Between the jaws of our air gripper there is an open chamber with moving, greased parts. Design the lid that keeps dirt out of it from the front.

It lies in a round recess, 27.6 mm across and 1.0 deep, and must end flush with the body. Three M2 threads sit on a radius of 10.75, midway between the jaws; their mouths are countersunk at 90° to 2.8 mm. The screws are countersunk at 90° with 3.8 mm heads, which must not stand out.

Three jaws at 120° slide past it. Their upright ribs are 7.97 wide and come in to radius 8.8. Inside that radius each jaw is lower and passes 0.27 mm below the recess floor. When the jaws are fully out, 4.2 mm farther, these low noses begin at radius 9. The driving head stops 0.47 mm below the same floor.

No working load reaches the lid. The air is damp, with oil mist. Quantity: 2,000 a year.

A flat lid with three notches is a sheet part. Stainless 304, 1 mm thick, fills the recess flush and needs no paint in damp air. It is laser-cut, then drilled and countersunk in a jig, and tumbled to remove burrs.

The disc is 27 mm across, 0.3 mm clear of the recess all round. The notches are 8.5 wide, about a quarter of a millimetre clear on each side of a rib. They end at radius 8.2, so 0.6 mm remains when the jaws are fully in. The noses of fully open jaws begin at radius 9, so each notch then leaves a window 0.8 mm long, which only fine chips can pass. Notches that end at radius 7 would clear the ribs by 1.8 mm, but their windows would be 2 mm long, and larger chips could fall through into the chamber.

The screw holes are 3 mm with 4.4 mm countersinks. These are 0.7 deep, which sinks the heads and still leaves 0.3 mm of straight hole. The heads are 1.2 high, so their cones reach 0.2 mm below the lid; they are 2.4 mm across there and clear the 2.8 mm mouths of the threads. The underside stays flat, because the jaws pass only 0.27 mm below it.

The part in build123d (millimetres):

```python
"""Cover."""

from math import cos, radians, sin
from build123d import *

JAW_ANGLES = (0, 120, 240)
FLANK_ANGLES = tuple(a + 60 for a in JAW_ANGLES)
COVER_D, COVER_T = 27, 1
NOTCH_W, NOTCH_R, NOTCH_CORNER_R = 8.5, 8.2, 0.3  # just short of the ribs of closed jaws, to keep chips out when they open
SCREW_R = 10.75
SCREW_HOLE_D, SINK_D = 3, 4.4                   # countersink to ISO 15065


def polar(r, angle, z=0):
    return (r * cos(radians(angle)), r * sin(radians(angle)), z)


with BuildPart() as cover:
    with BuildSketch():
        Circle(COVER_D / 2)
        with PolarLocations(NOTCH_R + COVER_D / 4, 3):
            RectangleRounded(COVER_D / 2, NOTCH_W, NOTCH_CORNER_R, mode=Mode.SUBTRACT)
    extrude(amount=COVER_T)
    with Locations(*[polar(SCREW_R, a, COVER_T) for a in FLANK_ANGLES]):
        CounterSinkHole(SCREW_HOLE_D / 2, SINK_D / 2, counter_sink_angle=90)

result = cover.part
```
